This block stands on a reagent bottle's rim (neck bore 27 mm or more) and links the bottle, a hand pump's glass cylinder, two check valves, a return line and a vent. Heights are from the rim: a nut lip of 38.4 mm bore pulls it down at 4 to 8 mm; a housing lip of 36.8 mm bore snaps on at 49.7 to 51.5 mm; the cylinder, 24 mm bore, stands at 60.5 mm under an M38 x 1.5 collar; the M14 x 1.5 valves have 12 mm noses that seal 14 mm deep, the inlet from below, 6 mm off the axis, the outlet from the front at 39.5 mm; an M6 return tube enters from below, 10 mm forward, a 7 mm link from the front at 26.5 mm, and an M6 vent cap at the back at 21.5 mm. It sees acids, solvents, 3.3 bar and 121 °C steam; 10,000 are needed a year.

Acids, solvents and 121 °C steam point to PTFE. The block is turned from rod, and its ports are then drilled and tapped on the mill.

A flange 42 mm across and 4 mm thick lies under the nut's lip, and its flat underside seals on the rim. A groove above it takes a thin O-ring that steadies the nut. The housing's lip snaps into a neck 36 mm across and 2 mm wide.

On top, a 23.6 mm spigot, 5.5 mm high, centres the glass. Its groove leaves 1.7 mm for a 2 mm O-ring, a 15% squeeze. The spigot's play is for steam: PTFE grows by about 1.25% from room temperature to 121 °C, which makes the spigot 23.9 mm, while the glass stays at 24 mm. A closer spigot of 23.85 mm would grow to 24.15 mm and force the glass outward.

Inlet and outlet have separate holes through the spigot. The inlet's is 5 mm and runs straight up from its valve. The outlet's is 3 mm and central, narrow enough to keep bubbles from climbing back, and 2 mm of wall parts the two. Both valve ports end in flat 12.5 mm floors, on which the valves seal.

The part in OpenSCAD (millimetres):

```openscad
// Valve block.

$fn = 96;

WALL = 1.8;
NUT_H = 32.5;
NUT_LIP = 4;
BLOCK_D = 38;
BLOCK_H = 60.5;
FLANGE_D = 42;
FLANGE_H = 4;
// the floor has room to grow in the 24 mm glass at 121 °C
NECK_D = 36;
NECK_W = 2;
FLOOR_D = 23.6;
FLOOR_H = 5.5;
FLOOR_SEAL_Z = 2.8;
// inlet and outlet each have their own hole in the cylinder's floor
INLET_Y = 6;
RISER_D = 5;
PURGE_D = 3;
GROOVE_W = 2.6;
SEAL_ROOT = 20.6;
GLAND_W = 1.3;
SOCKET_LEAD = 0.9;
NUT_RING_ROOT = 36.65;
BLOCK_Z = NUT_H - NUT_LIP - FLANGE_H;
NUT_RING_Z = NUT_H - NUT_LIP / 2;
// return tube and inlet valve pass the 27 mm neck bore of ISO 4796-1
PORT_Z = 64;
RETURN_Z = 51;
VENT_Z = 46;
RETURN_X = -10;
VENT_X = 10;
PORT_DRILL = 12.5;
PORT_DEPTH = 14;
PORT_TAP = 11.5;
RETURN_D = 3.5;
RETURN_M = 6;
RETURN_DRILL = 5;
RETURN_DEPTH = 16;
RETURN_TAP = 14;
VENT_D = 2.5;
VENT_M = 6;
VENT_DRILL = 5;
VENT_DEPTH = 10.5;
VENT_TAP = 7.5;
VALVE_M = 14;
WAY_D = 4;
DECK_Z = 76;
NECK_Z = DECK_Z - WALL;
LINK_D = 7;
LINK_SOCKET = 4;
PISTON_Z = BLOCK_Z + BLOCK_H + FLOOR_H;
EPS = 0.01;

r = BLOCK_D / 2;
neck = NECK_Z - BLOCK_Z;
top = BLOCK_H + FLOOR_H;
port = [[VALVE_M, PORT_TAP], [PORT_DRILL, PORT_DEPTH]];

// Revolves an outline of (radius, z) about the Z axis.
module turned(points) {
    rotate_extrude() polygon(points);
}

// A stepped hole from its mouth at the origin up along Z; each step is [diameter, depth]. The lead-in is for an O-ring.
module drilled(steps, lead = false) {
    for (step = steps)
        translate([0, 0, -EPS]) cylinder(d = step[0], h = step[1] + EPS);
    if (lead) {
        socket_r = steps[0][0] / 2;
        cylinder(r1 = socket_r + SOCKET_LEAD * tan(30), r2 = socket_r, h = SOCKET_LEAD);
    }
}

// A groove round a shaft, centred on z.
module neck_in(root, z, width) {
    rotate_extrude()
        translate([root / 2, z - width / 2]) square([root / 2, width]);
}

difference() {
    turned([
        [0, 0], [FLANGE_D / 2, 0], [FLANGE_D / 2, FLANGE_H], [r, FLANGE_H],
        [r, neck], [NECK_D / 2, neck], [NECK_D / 2, neck + NECK_W], [r, neck + NECK_W],
        [r, BLOCK_H - 1], [r - 1, BLOCK_H], [FLOOR_D / 2, BLOCK_H],
        [FLOOR_D / 2, top - 0.5], [FLOOR_D / 2 - 0.5, top], [0, top]
    ]);

    neck_in(NUT_RING_ROOT, NUT_RING_Z - BLOCK_Z, GLAND_W);
    neck_in(SEAL_ROOT, BLOCK_H + FLOOR_SEAL_Z, GROOVE_W);

    // inlet
    translate([0, INLET_Y, 0])
        drilled(concat(port, [[RISER_D, top + EPS]]));

    // outlet: too narrow for air to climb back
    translate([0, 0, top]) rotate([180, 0, 0])
        drilled([[PURGE_D, PISTON_Z - PORT_Z]]);
    translate([-r, 0, PORT_Z - BLOCK_Z]) rotate([0, 90, 0])
        drilled(concat(port, [[WAY_D, r + WAY_D / 2]]));

    // return
    translate([-r, 0, RETURN_Z - BLOCK_Z]) rotate([0, 90, 0])
        drilled([[LINK_D, LINK_SOCKET], [WAY_D, r + RETURN_X + WAY_D / 2]], lead = true);
    translate([RETURN_X, 0, 0])
        drilled([[RETURN_M, RETURN_TAP], [RETURN_DRILL, RETURN_DEPTH], [RETURN_D, RETURN_Z - BLOCK_Z]]);

    // vent
    translate([r, 0, VENT_Z - BLOCK_Z]) rotate([0, -90, 0])
        drilled([[VENT_M, VENT_TAP], [VENT_DRILL, VENT_DEPTH]]);
    translate([VENT_X, 0, 0])
        drilled([[VENT_D, VENT_Z - BLOCK_Z]]);
}
```
